Six screws hold a thin-floored steel cup to the output of a small gear unit. A part is wanted between the screw heads and the cup. Take the cup's inner boss face as z = 0, with the heads on the plus side.

- The boss is 23 mm across. Beyond it the floor is only 0.25 mm thick and flexes all the time; it must not be notched.
- A 10.98 mm pilot rises through the boss to z = 1.2.
- Screws: M4 x 10 on a 17 mm circle, heads 7 mm across and 4 mm high, about 5,600 N each. They need at least 5 mm of thread below z = -2.4.
- Three 2.5 mm dowels on a 16 mm circle, midway between screws, stand up to z = 0.6. They must never work loose into the gear.
- Turning parts begin at z = 9.3.
- It runs in grease. 4,000 a year are needed.

The flexing floor decides the edge. The plate matches the 23 mm boss, and its lower rim is rounded to 0.4 mm, so no sharp corner presses where the floor begins to bend.

It is 2 mm thick. With the 2.4 mm boss that leaves 5.6 mm of an M4 x 10 screw in the thread. The heads slightly overhang the plate at bore and rim, and press on it with about 440 MPa. That calls for hardened steel: 42CrMo4 at 40 HRC.

Each 4.3 mm screw hole has a 90° countersink on the head side, 5 mm across once the plate is ground. The fillet under an M4 head can be 4.7 mm across, so on a plain hole a head may ride on the edge by up to 0.2 mm all round instead of lying flat. A screw can also sit 0.15 mm off centre in its hole, and 4.7 + 2 × 0.15 makes 5 mm. The countersinks raise the pressure from about 300 MPa to 440, which this steel still bears easily.

Three blind pockets, 2.6 mm across, take the dowels' ends. Being closed above, they keep the dowels captive, and the 0.1 mm of play means the plate doesn't fight them for position. The 11.1 mm bore drops over the pilot.

The plate is turned, drilled and countersunk in a jig, hardened and then ground flat, so that it clamps evenly.

CAD program (CadQuery, mm):

```python
"""Clamp plate. Spreads the screws' load over the cup's boss; its rounded edge spares the diaphragm."""

from math import radians, tan
import cadquery as cq

SMALL_EDGE, FINE_EDGE = 0.2, 0.1
CUP_PILOT_D = 11
CUP_SCREWS = 6
CUP_PCD = 17
CUP_HOLE = 4.3
CUP_SINK_D = 5  # clears the fillet under a screw's head, up to 4.7 across, wherever the screw sits in its hole
STAGGER = 180 / CUP_SCREWS  # the dowels lie midway between the cup screws
DOWEL_D, DOWEL_L, DOWEL_SEAT, CUP_DOWELS, CUP_DOWEL_PCD = 2.5, 6, 3, 3, 16
DOWEL_HOLE = DOWEL_D + 0.1  # loose over the dowels, so that they don't force the plate's position
CUP_BOSS_D = 23
CUP_BOSS_T = 2.4
PLATE_T, PLATE_EDGE_R, PLATE_PLAY = 2, 0.4, 0.1
PLATE_POCKET = DOWEL_L - DOWEL_SEAT - CUP_BOSS_T  # blind, over each dowel's end


def bored_hole(d, depth, edge=SMALL_EDGE):
    """Cutter for a blind hole up from z = 0: countersink, full size to depth, then the drill's point."""
    return (
        cq.Workplane("XZ")
        .polyline([
            (0, 0),
            (d / 2 + edge, 0),
            (d / 2, edge),
            (d / 2, depth),
            (0, depth + d / 2 / tan(radians(59))),
        ])
        .close()
        .revolve(360, (0, 0, 0), (0, 1, 0))
    )


bore = CUP_PILOT_D + PLATE_PLAY
plate = (
    cq.Workplane("XY")
    .circle(CUP_BOSS_D / 2)
    .circle(bore / 2)
    .extrude(PLATE_T)
    .faces("<Z").edges(cq.selectors.RadiusNthSelector(-1)).fillet(PLATE_EDGE_R)
    .faces("<Z").edges(cq.selectors.RadiusNthSelector(0)).chamfer(SMALL_EDGE)
    .faces(">Z").workplane(origin=(0, 0, PLATE_T))
    .polarArray(CUP_PCD / 2, 0, 360, CUP_SCREWS)
    .cskHole(CUP_HOLE, CUP_SINK_D, 90)
)

pocket = bored_hole(DOWEL_HOLE, PLATE_POCKET, edge=FINE_EDGE).val()
pockets = (
    cq.Workplane("XY")
    .polarArray(CUP_DOWEL_PCD / 2, STAGGER, 360, CUP_DOWELS)
    .eachpoint(lambda loc: pocket.moved(loc))
)

result = plate.cut(pockets)
```
